Background: a chain wheel at each end of a toy gantry's bridge pulls the carriage along two rods. Two equal blocks, one behind the other, must hold rods and wheel in line.

Requirements, from the wheel's axle:
- Axle: a 4.8 mm cross axle, 4.7 mm as made, which turns freely at up to 250 rpm, dry. Its head, 6 mm across, sinks 0.7 mm into the front face of the front block.
- Rods: two cross axles of the same section, square to that axle, 8 mm above and 8 mm below it, held without turning. They pass through the front block; the rear one has two short axles in the same places.
- Each block takes 8 mm along the wheel's axle. The wheel sits in the next 8 mm; at the undriven end of the bridge its axle has no other bearing.
- The stalled motor pulls on the wheel with up to 21 N.
- 20,000 a year.

At the undriven end the wheel overhangs, so the nearer block carries more than the chain's pull. With block, block and wheel at 8 mm steps it takes 21 x 16 / 8 = 42 N, and the farther one 21 N the other way.

The bearing is a 4.9 mm hole through the middle, 0.2 mm wider than the axle; its draft widens it from mid-thickness to 4.98 mm at the counterbores. Between its counterbores 6.2 mm are left. Only the tips of the axle's 1.8 mm arms touch, so the mean pressure is 42 / (1.8 x 6.2) = 3.8 MPa. The axle leans in its play and bears first on the hole's edge, where the pressure is several times as high until the edge has bedded in. ABS yields at about 40 MPa: acceptable for a stall, and the reason to keep the full 7.8 mm of thickness.

Cross sockets run through both ends, square to the hole, and grip the rods with 0.04 mm of interference. The block is 23.4 x 7.4 x 7.8 mm in ABS, injection moulded; side cores form the sockets. Two shallow slots lie in each flat face.

CAD program (build123d, mm):

```python
"""Cross block. The wheel's axle runs along z at x = 8, the rods along y at x = 0 and x = 16."""

import functools
import math
from build123d import *

PITCH, HALF = 8.0, 4.0
STUD_D = 4.8
CLUTCH = 0.04  # interference of studs, friction pins and cross sockets: 0.8 % of strain, from moulds held to 0.01
GRIP_H = 2.0
HOLE_D = 4.9
SEAT_D, SEAT_AT = 6.2, 3.1  # counterbore, and its floor from the middle of the beam
BEAM_W = 7.4
BEAM_T = 7.8
AXLE_D, AXLE_ARM = 4.7, 1.8  # the 4.8 cross axle, less its running clearance
DRAFT = 0.7
X, Y, Z = Vector(1, 0, 0), Vector(0, 1, 0), Vector(0, 0, 1)
SIDES = (-1, 1)


def drafted(d, start, way, length):
    """A boss or cored hole that widens from d as it goes."""
    return Solid.make_cone(d / 2, d / 2 + length * math.tan(math.radians(DRAFT + 0.3)), length, Plane(start, z_dir=way))


def cross(arm, across):
    with BuildSketch() as section:
        Rectangle(across + 1, arm)
        Rectangle(arm, across + 1)
        Circle(across / 2, mode=Mode.INTERSECT)
    return section.sketch


GRIP = cross(AXLE_ARM - CLUTCH, AXLE_D - CLUTCH)


def crossed(start, way, length, section=GRIP):
    """The room of a cross socket, or the body of an axle."""
    way = Vector(way)
    return Solid.extrude((Plane(start, Y if way.X else X, way) * section).face(), way * length)


@functools.cache
def hole_room(seats, cored):
    slope = math.tan(math.radians(DRAFT)) * cored
    r, seat = HOLE_D / 2, SEAT_D / 2
    half = lambda s: [(r + SEAT_AT * slope, s * SEAT_AT), (seat, s * SEAT_AT), (seat + 0.02, s * HALF)] if s in seats else [(r + HALF * slope, s * HALF)]
    with BuildPart() as room:
        with BuildSketch(Plane.YZ):
            Polygon((0, -HALF), *half(-1)[::-1], *[(r, 0)] * cored, *half(1), (0, HALF), align=None)
        revolve(axis=Axis.Z)
    return room.part


def pin_hole(at, way, seats=SIDES):
    """The room of a pin hole with its counterbores; along z, where the mould's halves core it, it is drafted from its middle."""
    return [Plane(at, Y if way.X else X, way).location * hole_room(tuple(seats), bool(way.Z))]


@functools.cache
def cored_socket():
    """A cross socket along z that grips over its middle and is drafted toward both mouths."""
    with BuildPart() as room:
        extrude(GRIP, amount=1.4, both=True)
        for s in SIDES:
            extrude(Pos(Z=s * 1.4) * GRIP, amount=HALF - 1.4, dir=Z * s, taper=-DRAFT)
    return room.part


STUD_SLOT = 0.4  # one round seat places a row of studs; the others grip by their flanks and take up the error of pitch
WAYS = {"o": Z, "+": Z, "s": Z, "|": Z, "x": X, "X": X, "y": Y, "Y": Y}
BEAMS = {
    **{f"Beam {n}": "o" * n for n in (2, 3, 4, 5, 7, 8, 9, 13, 15)},
    "L beam 2x4": "ooo+ o",
    "L beam 2x6": "oooooo o",
    "L beam 3x5": "ooooo o o",
    "L beam 3x9": "ooooooooo o o",
    "Front cross member": "o" * 20 + " o",
    "Rear cross member": "o" * 15 + " o",
    "Cradle": "oyooyoooo x.......x x.......x",
    "U link 3": "ooo o.o o.o",
    "U link 5": "ooooo o...o o...o",
    "L link": "oooo o",
    "T beam": "ooo .o. .o.",
    "T cheek": "oo+ .o. .o.",
    "Frame 5x7": "oyoyoyo x.....x x.....x x.....x oyoyoyo",
    "H frame": "ooo .x. .x. .x. o+o",
    "Socket beam": "+o+",
    "Block 2x3": "++ oo ++",
    "Block 3x3": "yoy ooo yoy",
    "Cross block": "YoY",
    "Cross beam": "oyyyo",
    "Link block": "yoyo",
    "Motor tower": "ooooooooo o.o o.o o.o ooo o.o ooo",
    "Gear cheek": ".o .o .o .o..o ooooo ....+",
    "Striker arm": "|oooo s |",
    "Finger lever": "++",
}


def cells(rows):
    return {(i, j): kind for j, row in enumerate(rows.split()) for i, kind in enumerate(row) if kind != "."}


def open_sides(grid, i, j):
    """The sides from which a core reaches the hole across this cell."""
    way = WAYS[grid[i, j]]
    return [s for s in SIDES if not any((i + s * way.X * k, j + s * way.Y * k) in grid for k in range(1, 12))]


@functools.cache
def core_out():
    """The waisted pocket between two holes of a beam."""
    with BuildPart() as room:
        with BuildSketch(Plane.XY.offset(1)):
            Rectangle(3.6, BEAM_W - 2.2)
            with GridLocations(PITCH, 1, 2, 1):
                Circle(HOLE_D / 2 + 0.95, mode=Mode.SUBTRACT)
        extrude(amount=SEAT_AT - 1)
        with BuildSketch(Plane.XY.offset(SEAT_AT)):
            Rectangle(6, BEAM_W - 2.2)
        extrude(amount=1, taper=-2)
    return room.part


def stud_seat(slot):
    """The room for a stud in the underside of a beam: round, or so much longer along y."""
    with BuildPart() as room:
        with BuildSketch(Plane.XY.offset(-HALF)):
            SlotCenterToCenter(slot, STUD_D - CLUTCH, rotation=90) if slot else Circle((STUD_D - CLUTCH) / 2)
        extrude(amount=GRIP_H + 0.2)
    return room.part


def liftarm(rows, thick=BEAM_T, wide=BEAM_W):
    grid = cells(rows)
    pairs = [(a, b) for a in grid for b in ((a[0] + 1, a[1]), (a[0], a[1] + 1)) if b in grid]
    middle = lambda a, b: Pos((a[0] + b[0]) * HALF, (a[1] + b[1]) * HALF) * Rot(Z=90 * (b[1] - a[1]))
    filled = [(i, j) for i, j in grid if {(i + 1, j), (i, j + 1), (i + 1, j + 1)} <= set(grid)]
    with BuildPart() as part:
        with BuildSketch():
            with Locations([middle(a, b) for a, b in pairs]):
                Rectangle(PITCH, wide)
            for i, j in filled:
                with Locations((i * PITCH + HALF, j * PITCH + HALF)):
                    Rectangle(HALF, HALF)
            for (i, j), kind in grid.items():
                with Locations((i * PITCH, j * PITCH)):
                    Circle(wide / 2) if WAYS[kind] == Z else Rectangle(wide, wide)
            for (i, j), kind in grid.items():
                for s in set(SIDES) - set(open_sides(grid, i, j)) if kind in "xy" else ():
                    with Locations(Vector(i, j) * PITCH + WAYS[kind] * s * (SEAT_AT + 0.5)):
                        Rectangle(1.1, SEAT_D - 0.6, rotation=90 * (kind == "y"), mode=Mode.SUBTRACT)
        extrude(amount=thick / 2, both=True, taper=DRAFT)
        rooms = []
        for (i, j), kind in grid.items():
            at, way = Vector(i, j) * PITCH, WAYS[kind]
            if kind in "+XY":
                rooms.append(Pos(at) * cored_socket() if kind == "+" else crossed(at - way * HALF, way, PITCH))
            elif kind in "s|":
                rooms += [Pos(at) * stud_seat(STUD_SLOT * (kind == "|")), drafted(HALF, at, -Z, HALF), drafted(HALF, at, Z, HALF)]
            else:
                rooms += pin_hole(at, way, SIDES if kind == "o" else open_sides(grid, i, j))
        rooms += [drafted(2.4, Vector(i + 0.5, j + 0.5) * PITCH + Z * s * 0.6, Z * s, HALF) for i, j in filled for s in SIDES]
        if not filled:
            rooms += [middle(a, b) * Rot(X=flip) * core_out() for a, b in pairs if grid[a] + grid[b] == "oo" for flip in (0, 180)]
        add(rooms, mode=Mode.SUBTRACT)
    return part.part


with BuildPart() as part:
    add(liftarm(BEAMS["Cross block"]))
    for s in SIDES:
        with BuildSketch(Plane.XY.offset(s * SEAT_AT)):
            with Locations([(PITCH + i * (PITCH - 1), 0) for i in SIDES]):
                Rectangle(1.2, HOLE_D)
        extrude(amount=s, mode=Mode.SUBTRACT)

result = part.part
```
